Three plastic hinge bolts in a robot hand need something to stop them from sliding out. One design should serve all three, so 60 a year.

Datum is the bolt's axis. Each bolt is 8 mm thick, with a neck of 6 mm diameter and 2.3 mm length near its end. The tightest place is a slot in the palm, 2.5 mm wide along the bolt and 11.6 mm across, with a round floor 5.8 mm below the axis. The slot is open only at the back of the hand. After assembly a cover closes it, 8.5 mm above the axis.

The part goes in from the back by hand and must come out again for repairs. No steady force acts along the bolt; it only has to survive handling and shaking.

The part must snap over a 6 mm neck from one side, so it is an open clip whose legs spring. Printed ABS stands little strain, and a short C would bend too sharply. The height under the cover is free, so the clip becomes a horseshoe: its 5 mm slit runs on behind the neck and gives the legs length. The mouth is 5.4 mm, so each leg opens by only 0.3 mm. I estimate 1.3% strain, to be tested.

The band round the bow is 2.3 mm. The bow ends 3.4 + 2.5 + 2.3 = 8.2 mm from the axis, 0.3 mm under the cover, which then keeps the clip from backing off. The bore of 5.94 mm grips the neck lightly, and the mouth flares to guide it on.

For repairs a hook must reach under the bow, which lies 0.3 mm under the palm's surface, with flanks that widen towards the bolt and give no hold. Beside a bow 2 mm thick at most 0.5 mm would be free along the bolt, too little for a stiff hook. So from 3.4 mm behind the axis the clip is only 1 mm thick, which leaves up to 1.5 mm. A hook of 1 mm wire, with a foot 2 mm long overall, goes down flat beside the bow and is then turned into the slit. There it has 5.9 - 4 = 1.9 mm between bow and bolt. The whole bow is thin, not just its middle, so that no short stretch takes all the bending. This about halves the force of the snap, but the cover keeps the clip in place.

At 2 mm thick round the neck and 11 mm wide it fits slot and neck with play. It is filament-printed flat and solid, with the bow's step upwards, so that it bends along its layers.

CAD program (FreeCAD, mm):

```python
"""Bolt clip. A horseshoe, whose long legs spring over the bolt's neck. Its bow ends just under the palm cover, which keeps it from backing off. The bolt's axis is z, and the cover lies towards -y."""

import math

import FreeCAD as App
import Part
from FreeCAD import Vector

GRIP = 0.06  # interference of the bore on the neck
BOLT_HEAD = 11
CLIP_SEAT = 6
CLIP_THICK = 2
BOW_THICK = 1  # leaves room in the palm's slot for a hook, which pulls the clip out by its bow
CLIP_MOUTH = 5.4
CLIP_BOW, CLIP_SLIT, CLIP_BAND = 3.4, 5, 2.3  # a clip's bow: its middle behind the bolt's axis, its inner width, its band


def mirrored(half):
    """A whole outline from its half at positive x."""
    return [*half, *[(-x, y) for x, y in reversed(half)]]


def hull(radius, bow_radius):
    """A plate around two circles, one on the bolt's axis and one at the middle of the bow."""
    ny = (bow_radius - radius) / CLIP_BOW
    nx = math.sqrt(1 - ny**2)
    a, b, c, d = [
        Vector(x, y, 0)
        for x, y in mirrored([(bow_radius * nx, bow_radius * ny - CLIP_BOW), (radius * nx, radius * ny)])
    ]
    outline = [
        Part.LineSegment(a, b),
        Part.Arc(b, Vector(0, radius, 0), c),
        Part.LineSegment(c, d),
        Part.Arc(d, Vector(0, -CLIP_BOW - bow_radius, 0), a),
    ]
    return Part.Face(Part.Wire([curve.toShape() for curve in outline])).extrude(Vector(0, 0, CLIP_THICK))


part = hull(BOLT_HEAD / 2, CLIP_SLIT / 2 + CLIP_BAND)
part = part.cut(hull(CLIP_SLIT / 2, CLIP_SLIT / 2))
part = part.cut(Part.makeCylinder((CLIP_SEAT - GRIP) / 2, CLIP_THICK))

points = [Vector(x, y, 0) for x, y in mirrored([(CLIP_MOUTH / 2, 0), (CLIP_MOUTH / 2, 2.2), (4.3, 6)])]
mouth = Part.Face(Part.makePolygon(points + points[:1])).extrude(Vector(0, 0, CLIP_THICK))
part = part.cut(mouth)

part = part.cut(
    Part.makeBox(BOLT_HEAD, BOLT_HEAD, CLIP_THICK, Vector(-BOLT_HEAD / 2, -CLIP_BOW - BOLT_HEAD, BOW_THICK))
)

result = part.removeSplitter()
Part.show(result)
```
